Please design the side rail of a desktop plotter, 3,000 a year. It is frame and track at once. Measure from the middle of its length and of its section.

- Wheels 24 mm across, 10.2 wide, with 45° flanks and a 6 mm crown, roll along its top and bottom. Their axles stand 20.4 mm above and below centre.
- A 6 mm toothed belt lies along the top, beneath the wheels.
- Corner legs close both ends, 540 mm apart, each with an M5 screw on the axis.
- A 20 mm square crossbar butts against the inner face 185.5 mm behind the middle. Its end has an M5 thread on the axis, 12 mm deep.
- A plate travels 4 mm off the outer face, so keep that face clear.
- Stops and belt clamps must be settable along the length.

The rolling load is 18 N; the crossbar adds 50 N. Indoor use.

Track, belt channel and adjustable fixings all ask for slots, so I saw the rail from standard 20 x 20 V-slot extrusion in 6063 and anodise it black. The slot's 45° mouth, 9.2 mm wide, takes the wheels; its 6.4 mm throat lets the 6 mm belt lie below them. Slot nuts hold stops and clamps anywhere.

The ends are tapped M5, 12 mm deep, in the profile's own 4.2 mm core, so the legs need no extra holes.

The crossbar's screw comes from outside. Its 9.5 mm head won't pass the throat, so I open the outer slot with a 10 mm bore, 5.9 mm deep, down to the slot's floor. There the head lies about 3 mm below the face, clear of the travelling plate. A 5.5 mm hole carries on through. The crossbar's 50 N acts 84.5 mm from the rear end and bends the rail by only 50 x 84.5 x 455.5 / 540 = 3,600 N mm.

The part in build123d (millimetres):

```python
"""Side rail."""

from build123d import *

PROFILE = 20
HALF = PROFILE / 2
PROFILE_R = 1.5
CORE_D = 4.2  # tapping size for M5
SLOT_MOUTH, SLOT_THROAT, SLOT_CHAMBER, SLOT_FLOOR = 9.2, 6.4, 11, 6.2
LIP_LEVEL, FLOOR_LEVEL = 8.2, 4.1
END_THREAD = 12
CLEAR = {2: 2.4, 2.5: 2.9, 3: 3.4, 4: 4.5, 5: 5.5}  # clearance holes, ISO 273
RAIL_L = 540
REAR_CROSS_Y = 185.5  # the crossbar's axis, behind the rail's middle; along x here
CROSS_BORE_D = 10
X = Vector(1, 0, 0)
Y = Vector(0, 1, 0)


def outline(points):
    """A face through corners (x, y), or (x, y, radius) where they are rounded."""
    with BuildSketch() as shape:
        with BuildLine():
            Polyline([p[:2] for p in points], close=True)
        make_face()
        for x, y, radius in (p for p in points if len(p) == 3):
            fillet(shape.vertices().sort_by_distance((x, y, 0))[0], radius)
    face = shape.face()
    return face if face.normal_at().Z > 0 else -face


def hole(origin, into, d, depth):
    """A plain bore, to subtract."""
    return Solid.make_cylinder(d / 2, depth, Plane(Vector(origin), z_dir=into))


def extrusion_section():
    """The 20 x 20 V-slot section."""
    mouth, throat, chamber, floor = SLOT_MOUTH / 2, SLOT_THROAT / 2, SLOT_CHAMBER / 2, SLOT_FLOOR / 2
    flank = [(HALF, mouth), (HALF - mouth + throat, throat), (LIP_LEVEL, throat), (LIP_LEVEL, chamber), (FLOOR_LEVEL + chamber - floor, chamber), (FLOOR_LEVEL, floor)]
    slot = outline(flank + [(level, -side) for level, side in reversed(flank)])
    with BuildSketch() as section:
        RectangleRounded(PROFILE, PROFILE, PROFILE_R)
        Circle(CORE_D / 2, mode=Mode.SUBTRACT)
        with PolarLocations(0, 4):
            add(slot, mode=Mode.SUBTRACT)
    return section.face()


def extrusion(length):
    """A length of it along x, tapped M5 at both ends."""
    with BuildPart() as piece:
        with BuildSketch(Plane.YZ):
            add(extrusion_section())
        extrude(amount=length / 2, both=True)
        add([hole(X * end * length / 2, X * -end, 5, END_THREAD) for end in (-1, 1)], mode=Mode.SUBTRACT)
    return piece.part


with BuildPart() as rail:
    add(extrusion(RAIL_L))
    # the cross member's screw lies sunk in the outer slot
    add(hole((REAR_CROSS_Y, HALF, 0), -Y, CLEAR[5], PROFILE), mode=Mode.SUBTRACT)
    add(hole((REAR_CROSS_Y, HALF, 0), -Y, CROSS_BORE_D, HALF - FLOOR_LEVEL), mode=Mode.SUBTRACT)

result = rail.part
```
